- Holds the front corner of a quadcopter's deck above its floor. The faces are 23 mm apart.
- An M2 x 8 screw comes up through the 3 mm floor. Another comes down through 3.8 mm of deck and camera mount. Both are on the post's axis.
- Behind the post stands the edge of a camera side, 2.15 mm from the axis. The post may end up turned to any angle.
- It carries under 1 N in flight, plus the pull of its screws and knocks on the nose.
- Outdoor use with steady vibration.
- 800 a year.

Both screws need a real thread in a very slim post, so it is aluminium 6061-T6, turned from hexagon bar and anodised black. A hexagon can be held with a spanner while its screws are driven.

The size comes from the camera side behind it. At 3.5 mm across flats the corners reach 2.02 mm from the axis, so the post clears the 2.15 mm at any angle. It also leaves 0.75 mm of metal outside the M2 thread at the flats.

The lower screw reaches 5 mm into the post and the upper one 4.2 mm. The threads are 6 mm deep, so neither screw bottoms before it clamps. The drill goes 8 mm deep at each end, which leaves the middle of the post solid.

The corners are turned off at both ends, and each thread has a 0.15 mm chamfer at its mouth, so that the end faces sit flat.

The model, in build123d:

```python
"""Nose post."""

import math
from build123d import *

POST_L = 23
M2 = 2
POST_D = 3.5  # across the flats on the nose posts
POST_CHAMFER = 0.15
POST_THREAD_L, POST_DRILL_L, POST_DRILL_D = 6, 8, 1.6


def rounded(corners):
    """A face through corners (x, y, radius)."""
    with BuildSketch(mode=Mode.PRIVATE) as sketch:
        with BuildLine():
            Polyline([c[:2] for c in corners], close=True)
        make_face()
        for x, y, radius in corners:
            if radius:
                fillet(sketch.vertices().sort_by_distance((x, y, 0))[0], radius)
    face = sketch.face()
    return face if face.normal_at().Z > 0 else -face


def tap_both_ends():
    """Blind M2 holes in the ends of a post."""
    point = POST_DRILL_D / 2 / math.tan(math.radians(59))
    for end, way in ((0, 1), (POST_L, -1)):
        hole = [(0, 0), (M2 / 2 + POST_CHAMFER, 0), (M2 / 2, POST_CHAMFER), (M2 / 2, POST_THREAD_L), (POST_DRILL_D / 2, POST_THREAD_L),
                (POST_DRILL_D / 2, POST_DRILL_L), (0, POST_DRILL_L + point)]
        revolve(Plane.XZ * rounded([(r, end + way * depth, 0) for r, depth in hole]), Axis.Z, mode=Mode.SUBTRACT)


with BuildPart() as post:
    with BuildSketch():
        RegularPolygon(POST_D / 2, 6, major_radius=False)
    extrude(amount=POST_L)
    end_r, reach = POST_D / 2 - POST_CHAMFER, 1
    with BuildSketch(Plane.XZ):
        Polygon((0, 0), (end_r, 0), (end_r + reach, reach), (end_r + reach, POST_L - reach), (end_r, POST_L), (0, POST_L), align=None)
    revolve(axis=Axis.Z, mode=Mode.INTERSECT)
    tap_both_ends()

result = post.part
```
